This link joins shoulder and elbow of a robot that carries 50 kg at 1.9 m. The axes are parallel, 870 mm apart. Sideways positions count from the forearm's mid-plane.

The shoulder reducer's output is 250 mm across, its face at 58 mm, with ten M16 threads on 180 mm. The elbow reducer's output is 170 mm across, its face at 142 mm, with ten M12 threads on 140 mm. The reducers' cases surround both outputs and turn against the arm: the shoulder's is 370 mm across up to -2 mm and 310 mm up to 50 mm, the elbow's 250 mm up to 128 mm, screw heads included, and 200 mm up to 130 mm. The elbow housing reaches out to 115 mm and swings past the arm. Its stop pin, sleeved to 50 mm, stands 153 mm from the elbow axis, between 135 and 161 mm. With the arm upright, this pin swings over the top from 36.5° below level on the wall side to 13.5° below level on the far side. The shoulder's stop pin, also 50 mm, lies between 0 and 26 mm and is 208 mm from the shoulder axis, 5° above level on the wall side; the arm swings from 36° wallward of upright to 225° outward.

Peak torques are 7.6 and 3.0 kN m. A 22 mm cable bundle runs from one axis to the other and must stay dry and reachable. 150 a year.

The two seats are 84 mm apart sideways, and the elbow needs its swing space, so the arm is cranked outward. A hollow body with that shape, open inside for cables, calls for a cored casting.

Stiffness decides the metal. The waist is 150 x 122 mm with 11 mm walls, and even 7.6 kN m stresses it to only about 35 MPa. Ductile iron flexes less than half as much as aluminium would in the same section.

Each hub has a web that the screws clamp, 25 mm thick at the shoulder and 20 mm at the elbow, with a 52 mm hole for the cables. The outer sides are open, 216 and 170 mm wide, so that screws and cable clamps can be reached; caps close them.

A lug over the shoulder hub has two faces, which meet the pin just beyond each end of the swing. Another at the elbow does so at one end there, and the arm's flank at the other.

Both hubs are machined in one set-up from each side.

The model, in CadQuery:

```python
"""Upper arm."""

import math
import cadquery as cq

PITCH = {3: 0.5, 4: 0.7, 5: 0.8, 6: 1, 8: 1.25, 10: 1.5, 12: 1.75, 16: 2, 20: 2.5}  # ISO 261 coarse
TAP_DRILL = {3: 2.5, 4: 3.3, 5: 4.2, 6: 5, 8: 6.8, 10: 8.5, 12: 10.2, 16: 14, 20: 17.5}
CLEARANCE = {3: 3.4, 4: 4.5, 5: 5.5, 6: 6.6, 8: 9, 10: 11, 12: 13.5, 16: 17.5, 20: 22}  # ISO 273 medium
LEAD_IN = 0.5
DRAFT = 1.2


def holes(face, spots, d, depth, tap=0, tap_depth=0):
    """Like holes, sunk into a face against its normal."""
    r = d / 2
    mouth = [(r, -tap_depth), (tap / 2, -tap_depth), (tap / 2, 0)] if tap else [(r, 0)]
    cutter = turned([(0, -depth - r * math.tan(math.radians(20))), (r, -depth), *mouth, (0, 0)], cq.Plane.XY()).val()
    return cq.Workplane(face).pushPoints(spots).eachpoint(lambda spot: cutter.moved(spot), True)


def tapped(face, spots, m, length, grip):
    """Tapped holes for like cap screws across a joint face, whose normal points to the heads. grip: metal under a head."""
    thread = math.ceil(length - grip + 2 * PITCH[m])
    return holes(face, spots, TAP_DRILL[m], thread + math.ceil(2 * PITCH[m]), m, thread)


def cleared(face, spots, m, length, grip):
    """Clearance holes for like cap screws, through the metal under their heads."""
    return holes(offset(face, grip), spots, CLEARANCE[m], grip + 0.5)


def polar(r, angle):
    return r * math.cos(math.radians(angle)), r * math.sin(math.radians(angle))


def circle_of(d, count):
    return [polar(d / 2, 360 * k / count) for k in range(count)]


def mirrored(upper):
    """A counter-clockwise outline from its upper half, which runs from right to left."""
    return upper + [(x, -y, *r) for x, y, *r in upper[::-1] if y]


def offset(plane, distance):
    return cq.Plane(plane.origin + plane.zDir * distance, plane.xDir, plane.zDir)


def flipped(plane):
    return cq.Plane(plane.origin, plane.xDir, plane.zDir * -1)


UPPER_ARM = 870
J2_OUTPUT_D, J3_OUTPUT_D = 250, 170
EARTH_WASHER, EARTH_LUG = (8.4, 15, 0.8), 1.2  # DIN 6798 A; its teeth cut through the paint
ARM_ROWS = [(0, 52, 132, 168), (110, 60, 170, 142), (200, 81, 207, 109), (330, 112, 240, 82), (470, 134, 256, 75), (600, 141, 258, 79), (740, 141, 252, 92), (870, 140, 246, 106)]
ARM_CORNER, ARM_DRAFT = 13, 1.5
ARM_PAD, ARM_PAD_HIGH, ARM_PAD_HOLES = (48, 416, 540), 3, [(25, 449), (25, 487)]  # on the inner side, for a user's fittings
ARM_TOOTH, ARM_TOOTH_Z = [(62, 0), (64, -38, 6), (94, -86), (100, -86), (100, 16), (92, 16)], (226, 248)  # J2 is mastered against it
ARM_WALL = 11
HUB_AXIS, HEAD_AXIS = cq.Plane.YZ(), cq.Plane.YZ((0, 0, UPPER_ARM))
HUB_SEAT, HUB_WEB, HUB_CAP, HUB_MOUTH = 58, 83, 190, 216
HEAD_FACE, HEAD_SEAT, HEAD_WEB, HEAD_CAP, HEAD_MOUTH = 132, 142, 162, 258, 170
HUB_FACE, HUB_SKIRT = 1, (318, 53)
HUB_SKIN = [(0, HUB_FACE), (175, HUB_FACE), (175, 138, 16), (132, 144, 8), (130, HUB_CAP), (0, HUB_CAP)]
HUB_ROOM = [(0, HUB_WEB), (HUB_MOUTH / 2 - 3, HUB_WEB), (112, 76, 4), (162, 76, 8), (162, 126, 8), (HUB_MOUTH / 2, 132, 8), (HUB_MOUTH / 2, HUB_CAP + 10), (0, HUB_CAP + 10)]
HEAD_SKIN = [(0, HEAD_FACE), (118, HEAD_FACE), (118, 250, 10), (104, 253), (103, HEAD_CAP), (0, HEAD_CAP)]
HEAD_ROOM = [(0, HEAD_WEB), (HEAD_MOUTH / 2 - 3, HEAD_WEB), (89, 156, 4), (106, 156, 8), (106, 234, 8), (HEAD_MOUTH / 2, 236, 6), (HEAD_MOUTH / 2, HEAD_CAP + 10), (0, HEAD_CAP + 10)]
STOP_LUGS, LUG_RADIUS, LUG_SIDE = (132, 49), 211, 44
LUG_BACK = 121  # the bearing of the front lug's back; the rear lug slopes into the hub
HEAD_LUG = (204.8, 172, 135, 165)  # bearing of its face, reach, inner and outer side; the elbow's stop meets it at one end, the arm's flank at the other
J2_ARM_SCREWS = (offset(HUB_AXIS, HUB_SEAT), circle_of(180, 10), 16, 50, HUB_WEB - HUB_SEAT)
J3_ARM_SCREWS = (offset(HEAD_AXIS, HEAD_SEAT), circle_of(140, 10), 12, 40, HEAD_WEB - HEAD_SEAT)
HUB_CAP_SCREWS = (offset(HUB_AXIS, HUB_CAP), circle_of(238, 6), 6, 16, 6)
HEAD_CAP_SCREWS = (offset(HEAD_AXIS, HEAD_CAP), circle_of(188, 6), 6, 16, 5)
PIPE_BORE = 52
HUB_POST = (offset(HUB_AXIS, HUB_WEB), [(42, 24)], 6, 10, 0)
ARM_EARTH_SCREW = (offset(HUB_AXIS, HUB_WEB), [(-54, -15)], 8, 12, EARTH_WASHER[2] + EARTH_LUG)
HEAD_POST = (offset(HEAD_AXIS, HEAD_WEB), [(0, -70)], 6, 10, 0)


def corners(points):
    """Each corner (x, y, radius) of a closed outline as its arc: start, middle and end."""
    arcs = []
    for before, (x, y, *r), after in zip(points[-1:] + points[:-1], points, points[1:] + points[:1]):
        if not r:
            arcs.append(((x, y),) * 3)
            continue
        at, r = cq.Vector(x, y), r[0]
        back, on = (cq.Vector(*before[:2]) - at).normalized(), (cq.Vector(*after[:2]) - at).normalized()
        half = back.getAngle(on) / 2
        ends = at + back * (r / math.tan(half)), at + (back + on).normalized() * (r / math.sin(half) - r), at + on * (r / math.tan(half))
        arcs.append(tuple((p.x, p.y) for p in ends))
    return arcs


def sketch(plane, points):
    arcs = corners(points)
    drawn = cq.Workplane(plane).moveTo(*arcs[0][0])
    for (start, middle, end), following in zip(arcs, arcs[1:] + arcs[:1]):
        if start != end:
            drawn = drawn.threePointArc(middle, end)
        if math.dist(end, following[0]) > 1e-6:
            drawn = drawn.lineTo(*following[0])
    return drawn.close()


def prism(plane, points, z0, z1):
    return sketch(offset(plane, z0), points).extrude(z1 - z0)


def turned(profile, plane):
    """Revolves a half section of (radius, height) corners about the plane's normal."""
    return sketch(cq.Plane(plane.origin, plane.xDir, plane.yDir * -1), profile).revolve(360, (0, 0, 0), (0, 1, 0))


def disc(plane, d, z0, z1):
    return cq.Workplane(offset(plane, z0)).circle(d / 2).extrude(z1 - z0)


def seat(plane, d, depth):
    """A flat-bottomed bore into a face, with its lead-in."""
    return turned([(0, -depth), (d / 2, -depth), (d / 2, -LEAD_IN), (d / 2 + LEAD_IN, 0), (0, 0)], plane)


def from_behind(spots):
    return [(x, -y) for x, y in spots]


def section(z, inner, outer, half, r):
    """A flat-sided outline across Z, with round corners; its sides are drafted both ways from y = 0."""
    lean = half * math.tan(math.radians(ARM_DRAFT))
    return sketch(cq.Plane.XY((0, 0, z)), mirrored([(outer, 0), (outer - lean, half, r), (inner + lean, half, r), (inner, 0)])).val()


def even(rows, count=20):
    """Rows at even steps, on curves that pass through the given ones and never overshoot them."""
    steps = [b[0] - a[0] for a, b in zip(rows, rows[1:])]
    rates = [[(v - u) / h for u, v in zip(a, b)] for a, b, h in zip(rows, rows[1:], steps)]
    slopes = [rates[0], *([2 * p * q / (p + q) if p * q > 0 else 0 for p, q in zip(a, b)] for a, b in zip(rates, rates[1:])), rates[-1]]
    out = []
    for i in range(count):
        s, k = i * sum(steps) / (count - 1), 0
        while k < len(steps) - 1 and s > steps[k]:
            s, k = s - steps[k], k + 1
        t, h = s / steps[k], steps[k]
        out.append([(1 + 2 * t) * (1 - t) ** 2 * a + t * (1 - t) ** 2 * h * p + t * t * (3 - 2 * t) * b + t * t * (t - 1) * h * q for a, b, p, q in zip(rows[k], rows[k + 1], slopes[k], slopes[k + 1])])
    return out


def limb(rows, corner, wall=0):
    return cq.Workplane(obj=cq.Solid.makeLoft([section(z, inner + wall, outer - wall, half - wall, corner - wall / 2) for z, inner, outer, half in even(rows)]))


def stop_lugs():
    (front, rear), heel = (polar(LUG_RADIUS, face) for face in STOP_LUGS), polar(LUG_RADIUS, LUG_BACK)
    lean = LUG_RADIUS * math.tan(math.radians(DRAFT))
    lugs = prism(cq.Plane.YZ(), [(0, 0), (*rear, 2), (0, heel[1] + 2.5), (*heel, 6), (*front, 2)], 0, LUG_SIDE + 10)
    return lugs.intersect(prism(cq.Plane.XY(), mirrored([(LUG_SIDE + lean, 0), (LUG_SIDE, LUG_RADIUS), (2 + lean, LUG_RADIUS), (2, 0)]), 20, LUG_RADIUS))


def arm_pad():
    half, low, high = ARM_PAD
    outline = [(0, low - 1.5), (half, low, 8), (half, high, 8), (0, high + 1.5), (-half, high, 8), (-half, low, 8)]
    return limb(ARM_ROWS, ARM_CORNER, -ARM_PAD_HIGH).intersect(prism(cq.Plane.YZ(), outline, 100, 180))


def arm_tooth():
    low, high = ARM_TOOTH_Z
    outline = [(0, low - 2.5), (100, low), (100, high), (0, high + 2.5), (-100, high), (-100, low)]
    return prism(cq.Plane.XY(), ARM_TOOTH, low - 5, high + 5).intersect(prism(cq.Plane.YZ(), outline, 0, 180))


def head_lug():
    face, reach, inner, outer = HEAD_LUG
    tip = polar(reach, face)
    lug = prism(HEAD_AXIS, [(0, 0), (*tip, 3), (tip[0] + 8, tip[1] - 32, 8), (-60, -150), (0, -152)], inner - 5, outer + 5)
    block = cq.Workplane("XZ", origin=((inner + outer) / 2, 0, UPPER_ARM - 75)).rect(outer - inner, 170).extrude(reach, taper=DRAFT)
    return lug.intersect(block)


def arm_skin():
    return (
        limb(ARM_ROWS, ARM_CORNER)
        .union(turned(HUB_SKIN, HUB_AXIS.rotated((0, 0, -90))))
        .union(turned(HEAD_SKIN, HEAD_AXIS.rotated((0, 0, 90))))
        .union(stop_lugs())
        .union(head_lug())
        .union(arm_pad())
        .union(arm_tooth())
    )


def arm_room():
    return (
        limb(ARM_ROWS, ARM_CORNER, ARM_WALL)
        .cut(disc(HUB_AXIS, 280, 0, 300))
        .cut(disc(HEAD_AXIS, 194, 0, 300))
        .union(turned(HUB_ROOM, HUB_AXIS.rotated((0, 0, -90))))
        .union(turned(HEAD_ROOM, HEAD_AXIS.rotated((0, 0, 90))))
    )


ARM_HOLES = [cleared(*J2_ARM_SCREWS), cleared(*J3_ARM_SCREWS), tapped(*HUB_CAP_SCREWS), tapped(*HEAD_CAP_SCREWS), tapped(*HUB_POST), tapped(*HEAD_POST), tapped(*ARM_EARTH_SCREW),
             holes(flipped(offset(HUB_AXIS, 129)), from_behind(ARM_PAD_HOLES), TAP_DRILL[8], 11.5, 8, 10)]

arm = (
    arm_skin()
    .cut(arm_room())
    .cut(disc(HUB_AXIS, HUB_SKIRT[0], 0, HUB_SKIRT[1]))
    .cut(seat(flipped(offset(HUB_AXIS, HUB_SKIRT[1])), J2_OUTPUT_D, HUB_SEAT - HUB_SKIRT[1]))
    .cut(seat(flipped(offset(HEAD_AXIS, HEAD_FACE)), J3_OUTPUT_D, HEAD_SEAT - HEAD_FACE))
    .cut(disc(HUB_AXIS, PIPE_BORE, HUB_SEAT - 1, HUB_WEB + 1))
    .cut(disc(HEAD_AXIS, PIPE_BORE, HEAD_SEAT - 1, HEAD_WEB + 1))
)
for drilled in ARM_HOLES:
    arm = arm.cut(drilled)

result = arm
```
